The palm is the chassis of a powered prosthetic hand. Measure from the centre of its wrist face: x toward the elbow, y toward the back of the hand, z toward the thumb. Four finger forks, 7.6 mm wide inside, turn 85° on a 3 mm axle at x −82, y −4, centred at z 23.5, 5.5, −12.5 and −30.5. The thumb swings 70° on a 3 mm pin along x at y −5.5, z 18; its flat-flanked hub, 18 mm thick, fills x −34 to −6.5, and a warm 23 by 12 mm servo ahead of it turns it. Finger tendons leave the wrist at y 9, z 17.1, 11.7, 1.1 and −22.1, and the forearm takes four M3 screws at y −9 and 5.5, z ±26. Two 3 mm dowels at y 1.5, z −10 and 9 line it up. The servo sits in a bracket, screwed on at y 4, which also carries three of the tendon tubes over their bend. An elastic along each finger's back is knotted inside the palm. Loads are 214 N in the index tendon if its servo stalls (71 N at its rated torque), 16 N along x on the thumb 60 mm from its pin, and 20 N knocks on a fingertip 80 mm from the axle. Breadth may not pass 90 mm; ten are needed a year.

The palm must hold two sets of pivots in line and still open up for threading. It is printed in ABS, which bears the servo's heat, face down, so that sideways knocks on the fingers bend the tongues along the layers.

The body is 82 by 78 by 30 mm with 2.2 mm walls. Its back is open above y 6, so servo and tendon tubes can be laid in before a cover closes it. Four 7 mm tongues leave 0.3 mm a side in the forks. Their bores are reamed to 2.97 mm and grip the axle. The 3.6 mm hole for driving the axle out starts at z 32, the fork's outer side. From z 23.5, the middle of the index's tongue, it would open the tongue's outer half and leave 3.5 mm of grip. At stall that would put about 214 / (3 × 3.5) = 20 MPa on the bore; the whole tongue sees 214 / (3 × 7) = 10 MPa.

The thumb's pin runs in a ball bearing at the wrist face and in a lug 25 mm ahead. The squeeze loads each with 16 × 60 / 25 = 38 N. The recess's back wall and sill meet the hub's flat flanks and stop the swing at both ends. Each tendon enters over a lip that is rounded by 2.5 mm on the knuckle's side.

CAD program (FreeCAD, mm):

```python
"""Palm."""

import math
import FreeCAD as App
import Part
from FreeCAD import Vector

PLAY = 0.2
LEAD_IN = 0.4
PILOT = {2.2: 1.8, 2.9: 2.3}  # holes for thread-forming screws
FINGER_W = 17
FINGER_BACK = 7
FINGER_PITCH, INDEX_Z = 18, 23.5
KNUCKLE_X, KNUCKLE_Y = -82, -4
KNUCKLE_R, KNUCKLE_GAP, HEEL = 3.5, 0.3, 3.75  # the heel stops the joint when straight
TONGUE_W, FORK_W = 7, 7.6
TONGUE_SLOPE = 52.5
PIN_FREE = 3.2
AXLE_SEAT = 2.97
CORD_HOLE = 2
LIP_R = 2.5
KNUCKLE_LIP = 11.5
ELASTIC_Y = KNUCKLE_R + CORD_HOLE / 2  # the elastic lies on the round back of each tongue
SPARE_Y, SPARE_Z, SPARE_D = -6, 4.3, 1.5
FINGERS = ("index", "middle", "ring", "little")
FINGER_Z = {name: INDEX_Z - k * FINGER_PITCH for k, name in enumerate(FINGERS)}
PALM_FACE, PALM_SPLIT, PALM_WALL = -15, 6, 2.2
PALM_ROWS = [(KNUCKLE_X, -39, 37, 10), (-62, -39, 39, 13.5), (-41, -39, 39, 15), (-20, -37, 37, 15), (0, -33, 33, 15)]  # x, low, high, back
PALM_ROOM, COVER_X = (-67, -6), -70
RECESS_X, RECESS_Z = (-35, -6), 8
SHOULDER_X, SHOULDER_R = -56, 2  # the palm's upper edge is squarer from here to the thumb
COVER_SCREWS = [(-41.5, 32.5), (-41.5, -32.5)]
WRIST_SCREWS = [(y, z) for y in (-9, 5.5) for z in (-26, 26)]  # M3 on 52 x 14.5
WRIST_DOWELS, DOWEL_DEPTH = [(1.5, -10), (1.5, 9)], 4.5
LEAD_SLOT = (-8, -8)  # passes the thumb servo's plug
LINER_D = 3
LINER_Y = 9
LINER_RISE, LINER_BEND, LINER_SEAT, BED_X = 45, 20, 4.5, (-62.5, -47)  # a liner rises from its seat behind the knuckle, and bends over a bed
ELASTIC_KNOT = {"index": 5, "middle": -5, "ring": -5, "little": -5}  # each knot lies beside its liner
THUMB_Y, THUMB_Z, THUMB_LEAN, THUMB_SWING = -5.5, 18, 10, 70
HUB_R = 9
SET_SCREW_X = -20.5
LUG_X, LUG_R, LUG_BORE = (-29, -24.7), 4, 3.1  # the thumb pin's second bearing
LUG_ANGLES, HUB_GAP = (-20, -70), 0.4  # its flanks spread into the corner of the recess, and the thumb clears them all the way
BACK_WALL_X, BACK_WALL_Y, STOP_GAP = -30, 11.6, 0.05  # the recess's back wall and sill are the thumb's stops
BEARING_SEAT, BEARING_W = 6.98, 3  # reamed for a 683 bearing
BRACKET_Y = 4
BRACKET_SCREW = (-32, 2.5)
SERVO = dict(axis=10.1)
MICRO = dict(wide=12.2, axis=6.1)
SERVO_SIDE = {"index": 1, "grip": -1}
PULLEY_R = 7
SLIDER_Z = {name: side * SERVO["axis"] + PULLEY_R for name, side in SERVO_SIDE.items()}  # the forearm's pulleys set where the tendons leave the wrist
BAR_Z = SLIDER_Z["grip"]
BAR_ARM = 9.5
SHEAVE_R = 5.3
SHEAVE_Z = BAR_Z + BAR_ARM
TENDON_Z = {"index": SLIDER_Z["index"], "middle": SHEAVE_Z + SHEAVE_R, "ring": SHEAVE_Z - SHEAVE_R, "little": BAR_Z - 2 * BAR_ARM}
BACKWARD = Vector(1, 0, 0)
DOWN = Vector(0, 0, -1)


def sin(angle):
    return math.sin(math.radians(angle))


def cos(angle):
    return math.cos(math.radians(angle))


def tan(angle):
    return math.tan(math.radians(angle))


def span(middle, width):
    return middle - width / 2, middle + width / 2


def block(xs, ys, zs):
    return Part.makeBox(xs[1] - xs[0], ys[1] - ys[0], zs[1] - zs[0], Vector(xs[0], ys[0], zs[0]))


def rod(start, end, d):
    way = Vector(*end) - Vector(*start)
    return Part.makeCylinder(d / 2, way.Length, Vector(*start), way)


def lead_in(mouth, way, d):
    """A chamfer at the mouth of a hole that opens that way."""
    return Part.makeCone(d / 2 - LEAD_IN, d / 2 + LEAD_IN, 2 * LEAD_IN, Vector(*mouth) - way * (2 * LEAD_IN), way)


def rounded(corners, closed=True):
    """A wire through pairs of a point and the radius that rounds it."""
    bends = []
    for k, (point, radius) in enumerate(corners):
        if not radius:
            bends.append((point, None, point))
            continue
        back = (corners[k - 1][0] - point).normalize()
        onward = (corners[(k + 1) % len(corners)][0] - point).normalize()
        half = back.getAngle(onward) / 2
        reach = radius / math.tan(half)
        middle = point + (back + onward).normalize() * (radius / math.sin(half) - radius)
        bends.append((point + back * reach, middle, point + onward * reach))
    edges = []
    following = bends[1:] + (bends[:1] if closed else [])
    for (start, middle, stop), after in zip(bends, following):
        if middle is not None:
            edges.append(Part.Arc(start, middle, stop).toShape())
        edges.append(Part.LineSegment(stop, after[0]).toShape())
    return Part.Wire(edges)


def outline(axis, corners, level):
    """A polygon; a third number rounds that corner."""
    points = []
    for u, v, *radius in corners:
        at = {"x": (level, u, v), "y": (u, level, v), "z": (u, v, level)}[axis]
        points.append((Vector(*at), radius[0] if radius else 0))
    return rounded(points)


def rectangle(us, vs, radius):
    return [(us[0], vs[0], radius), (us[1], vs[0], radius), (us[1], vs[1], radius), (us[0], vs[1], radius)]


def prism(axis, corners, reach):
    """An outline in the two other coordinates, extruded along the axis."""
    way = {"x": Vector(1, 0, 0), "y": Vector(0, 1, 0), "z": Vector(0, 0, 1)}[axis]
    return Part.Face(outline(axis, corners, reach[0])).extrude(way * (reach[1] - reach[0]))


def knuckle_room(x, y, zs):
    """Clears the way for the round knuckle and square heel of the next segment."""
    r = KNUCKLE_R + KNUCKLE_GAP
    return [block(span(x, 2 * r), (y, y + FINGER_BACK + 1.3), zs), rod((x, y, zs[0]), (x, y, zs[1]), 2 * r)]


def knuckle(x, y, way, zs):
    """The round end of a fork (way 1) or tongue (way -1), with its heel."""
    root = x - way * (KNUCKLE_R + 1)
    heel = prism("z", [(root, y), (x + way * KNUCKLE_R, y), (x + way * HEEL, y + FINGER_BACK), (root, y + FINGER_BACK)], zs)
    return rod((x, y, zs[0]), (x, y, zs[1]), 2 * KNUCKLE_R).fuse(heel)


def lip(x, reach, slope):
    """The centre of a tendon's lip, on the notch face that leaves the pin at x with that slope."""
    return x + reach * sin(slope), -reach * cos(slope)


def elastic_way(x, y, z):
    """Opens a tongue's heel down to its eye, which the elastic wraps as the joint bends."""
    slot = block((x - KNUCKLE_R - 2, x), (y, y + KNUCKLE_R + CORD_HOLE), span(z, CORD_HOLE))
    return slot.cut(rod((x, y, z - CORD_HOLE), (x, y, z + CORD_HOLE), 2 * KNUCKLE_R))


def palm_body(wall=0):
    """The palm's skin, or the room that a wall leaves inside it."""
    sections = []
    for x, low, high, back in PALM_ROWS:
        face, low, high, back = PALM_FACE + wall, low + wall, high - wall, back - wall
        sections.append(outline("x", [(face, low, 3 - wall), (back - 1.5, low, 8 - wall), (back + 0.5, (low + high) / 2, 200),
                                      (back - 1.5, high, 8 - wall), (face, high, 5 - wall)], x))
    return Part.makeLoft(sections, True, False, False, 8)


def palm_room():
    return palm_body(PALM_WALL).common(block(PALM_ROOM, (-30, 30), (-50, 50)))


def tendon_mouth():
    """Where the middle of a tendon's channel meets the palm's notch face."""
    x, y = lip(KNUCKLE_X, KNUCKLE_LIP - LIP_R - CORD_HOLE / 2, TONGUE_SLOPE)
    return Vector(x, KNUCKLE_Y + y, 0)


def liner_path(finger):
    """The corners of a tendon's way from its knuckle, behind the thumb's servo, to the wrist."""
    seat = tendon_mouth() + Vector(cos(LINER_RISE), sin(LINER_RISE), 0) * LINER_SEAT
    x, y = seat.x, seat.y
    top, last, z, end = x + (LINER_Y - y) / tan(LINER_RISE), PALM_ROOM[1] / 2, FINGER_Z[finger], TENDON_Z[finger]
    return [Vector(x, y, z), Vector(top, LINER_Y, z + (end - z) * (top - x) / (last - x)), Vector(last, LINER_Y, end), Vector(0, LINER_Y, end)]


def liner_way(finger):
    """A liner's holes, and its groove in the bed."""
    first, top, last, end = liner_path(finger)
    line = rounded([(first, 0), (top, LINER_BEND), (last, LINER_BEND), (end, 0)], closed=False)
    section = Part.Wire([Part.makeCircle((LINER_D + PLAY) / 2, first, top - first)])
    return line.makePipeShell([section], True, False)


def liner_bed(floor, zs):
    """Stands under the liners' bend and takes the tendons' pull there."""
    top = liner_path("index")[1].x
    bed = prism("z", [(top - (LINER_Y - PALM_FACE) / tan(LINER_RISE), PALM_FACE), (top, LINER_Y - LEAD_IN, LINER_BEND), (0, LINER_Y - LEAD_IN), (0, PALM_FACE)], zs)
    return bed.common(block(BED_X, (floor, LINER_Y), zs))


def palm_mouth(z):
    """A tendon's way from the notch face to its liner, with a round lip on both sides."""
    mouth, rise, face = tendon_mouth(), Vector(cos(LINER_RISE), sin(LINER_RISE), 0), Vector(sin(TONGUE_SLOPE), -cos(TONGUE_SLOPE), 0)
    half, out = CORD_HOLE / 2, Vector(-cos(TONGUE_SLOPE), -sin(TONGUE_SLOPE), 0)
    corners = [(mouth - face * 3.6 + out, 0), (mouth - face * 3.6, 0), (mouth - face * half, LIP_R), (mouth - face * half + rise * (LINER_SEAT + 1), 0),
               (mouth + face * half + rise * (LINER_SEAT + 1), 0), (mouth + face * half, 1), (mouth + face * 3, 0), (mouth + face * 3 + out, 0)]
    return prism("z", [(at.x, at.y, radius) for at, radius in corners], span(z, CORD_HOLE))


def flank(angle, way, reach, half):
    """A point (y, z) on the left (1) or right (-1) flank of what points away from the thumb's axis at that angle."""
    return reach * cos(angle) - way * half * sin(angle), reach * sin(angle) + way * half * cos(angle)


def thumb_seat():
    """The recess's back wall and sill, which meet the thumb's flat flanks at the two ends of its swing, and the lug between them."""
    xs, floor, half, raised = (BACK_WALL_X, RECESS_X[1] + 1), RECESS_Z - 2, HUB_R + STOP_GAP, 90 + THUMB_LEAN
    (back, top), (sill, edge) = ([(THUMB_Y + y, THUMB_Z + z) for y, z in (flank(angle, way, reach, half) for reach in (0, 2 * HUB_R + 2))]
                                 for angle, way in ((raised, -1), (raised + THUMB_SWING, 1)))
    seat = prism("x", [(edge[0], floor), (BACK_WALL_Y, floor), (BACK_WALL_Y, THUMB_Z + 4.5), (PALM_SPLIT, THUMB_Z + 12), (PALM_SPLIT, top[1]),
                       top, back, sill, edge], xs)
    seat = seat.fuse(prism("x", [(edge[0], floor), (sill[0], floor), sill, edge], (RECESS_X[0] - 1, BACK_WALL_X)))
    seat = seat.common(prism("y", [(RECESS_X[0] - 1, floor), (xs[1], floor), (xs[1], 33.3), (xs[0], 37.2), (RECESS_X[0] - 1, 37.2)], (PALM_FACE, BACK_WALL_Y)))
    seat = seat.cut(rod((RECESS_X[0] - 1, THUMB_Y, THUMB_Z), (RECESS_X[1], THUMB_Y, THUMB_Z), 2 * (HUB_R + HUB_GAP)))
    seat = seat.cut(block(span(SET_SCREW_X, 4), (PALM_FACE, sill[0]), (RECESS_Z, THUMB_Z)))  # the set screw's key passes the sill
    upper, lower = ([(THUMB_Y + y, THUMB_Z + z) for y, z in (flank(angle, way, reach, LUG_R) for reach in (0, HUB_R + 1.5))]
                    for angle, way in zip(LUG_ANGLES, (1, -1)))
    start, end = (LUG_X[0], THUMB_Y, THUMB_Z), (LUG_X[1], THUMB_Y, THUMB_Z)
    seat = seat.fuse(prism("x", [*upper, (upper[1][0], lower[1][1]), *lower[::-1]], LUG_X))
    seat = seat.fuse(rod(start, end, 2 * LUG_R)).removeSplitter()
    return seat.cut(rod(start, end, LUG_BORE)).cut(lead_in(end, BACKWARD, LUG_BORE))


mouth = KNUCKLE_X + KNUCKLE_R + KNUCKLE_GAP

# the walls round the thumb's recess, and the screw posts
inner = block((RECESS_X[0] - 2, RECESS_X[1] + 1), (-30, BRACKET_Y), (RECESS_Z - 2, 50))
for x, z in COVER_SCREWS:
    inner = inner.fuse(prism("y", rectangle(span(x, 6.4), span(z + math.copysign(3, z), 12.4), 3), (-30, BRACKET_Y if z > 0 else PALM_SPLIT)))
inner = inner.fuse(prism("y", rectangle(span(BRACKET_SCREW[0], 5.6), span(BRACKET_SCREW[1] + 1.5, 8.6), 2.5), (-30, BRACKET_Y)))
inner = inner.removeSplitter().common(palm_body(PALM_WALL / 2))

high = PALM_ROWS[2][2] - 0.3
palm = palm_body().fuse(prism("x", [(PALM_FACE + 0.1, high - 6), (PALM_FACE + 0.1, high, SHOULDER_R), (PALM_FACE + 6, high)], (SHOULDER_X, RECESS_X[0])))
palm = palm.cut(palm_room())
palm = palm.fuse(inner).removeSplitter()
palm = palm.cut(block((COVER_X, PALM_ROOM[1]), (PALM_SPLIT, 30), (-50, 50)))
palm = palm.cut(block(RECESS_X, (-30, 30), (RECESS_Z, 50)))
palm = palm.cut(block((RECESS_X[0] - 3, RECESS_X[0]), (THUMB_Y - MICRO["wide"] / 2 - PLAY, 30), (RECESS_Z, THUMB_Z + MICRO["axis"] + PLAY)))  # way in for the servo's collar
palm = palm.fuse(thumb_seat())
palm = palm.fuse(liner_bed(PALM_FACE + 1, span(FINGER_Z["little"] + 2, 6))).removeSplitter()
drop = KNUCKLE_Y - PALM_FACE + 1
palm = palm.cut(prism("z", [(KNUCKLE_X, KNUCKLE_Y), (KNUCKLE_X + drop * tan(TONGUE_SLOPE), KNUCKLE_Y - drop), (KNUCKLE_X - 1, KNUCKLE_Y - drop)], (-50, 50)))
for room in knuckle_room(KNUCKLE_X, KNUCKLE_Y, (-50, INDEX_Z + FINGER_W / 2 + KNUCKLE_GAP)):
    palm = palm.cut(room)

holes = []
for finger, z in FINGER_Z.items():
    palm = palm.fuse(knuckle(KNUCKLE_X, KNUCKLE_Y, -1, span(z, TONGUE_W)))
    palm = palm.fuse(prism("z", [(KNUCKLE_X, KNUCKLE_Y), (mouth + 1, KNUCKLE_Y), (mouth + 1, KNUCKLE_Y - (mouth + 1 - KNUCKLE_X) / tan(TONGUE_SLOPE))], span(z, TONGUE_W)))
    holes += [
        rod((KNUCKLE_X, KNUCKLE_Y, z - FORK_W / 2), (KNUCKLE_X, KNUCKLE_Y, z + FORK_W / 2), AXLE_SEAT),
        lead_in((KNUCKLE_X, KNUCKLE_Y, z - TONGUE_W / 2), DOWN, AXLE_SEAT),
        elastic_way(KNUCKLE_X, KNUCKLE_Y, z),
        block((KNUCKLE_X, mouth + 1), span(KNUCKLE_Y + ELASTIC_Y, CORD_HOLE), span(z, CORD_HOLE)),
        rod((mouth, KNUCKLE_Y + ELASTIC_Y, z), (PALM_ROOM[0] + 1, KNUCKLE_Y + ELASTIC_Y, z + ELASTIC_KNOT[finger]), CORD_HOLE + 0.2),
        palm_mouth(z),
        liner_way(finger),
    ]
    for way in (-1, 1):
        holes.append(rod((KNUCKLE_X, KNUCKLE_Y + SPARE_Y, z + way * SPARE_Z), (PALM_ROOM[0], KNUCKLE_Y + SPARE_Y, z + way * SPARE_Z), SPARE_D))
palm = palm.removeSplitter()
holes.append(rod((KNUCKLE_X, KNUCKLE_Y, INDEX_Z + FINGER_W / 2), (KNUCKLE_X, KNUCKLE_Y, 50), PIN_FREE + 0.4))  # a punch drives the axle out from here; it starts beyond the fork, so that the index's tongue keeps its whole bore
for x, z in COVER_SCREWS:
    holes.append(rod((x, PALM_SPLIT, z), (x, -7, z), PILOT[2.9]))
holes.append(rod((BRACKET_SCREW[0], BRACKET_Y, BRACKET_SCREW[1]), (BRACKET_SCREW[0], -3, BRACKET_SCREW[1]), PILOT[2.2]))
for y, z in WRIST_SCREWS:
    holes.append(rod((0, y, z), (-5, y, z), 4))  # M3 heat-set insert
for y, z in WRIST_DOWELS:
    holes.append(rod((0, y, z), (-DOWEL_DEPTH, y, z), PIN_FREE))
    holes.append(lead_in((0, y, z), BACKWARD, PIN_FREE))
holes.append(rod((0, THUMB_Y, THUMB_Z), (-BEARING_W, THUMB_Y, THUMB_Z), BEARING_SEAT))
holes.append(lead_in((0, THUMB_Y, THUMB_Z), BACKWARD, BEARING_SEAT))
holes.append(rod((0, THUMB_Y, THUMB_Z), (RECESS_X[1], THUMB_Y, THUMB_Z), 5))
holes.append(prism("x", rectangle(span(LEAD_SLOT[0], 6), span(LEAD_SLOT[1], 11), 1.5), (PALM_ROOM[1], 0)))
for hole in holes:
    palm = palm.cut(hole)

result = palm.removeSplitter()
Part.show(result)
```
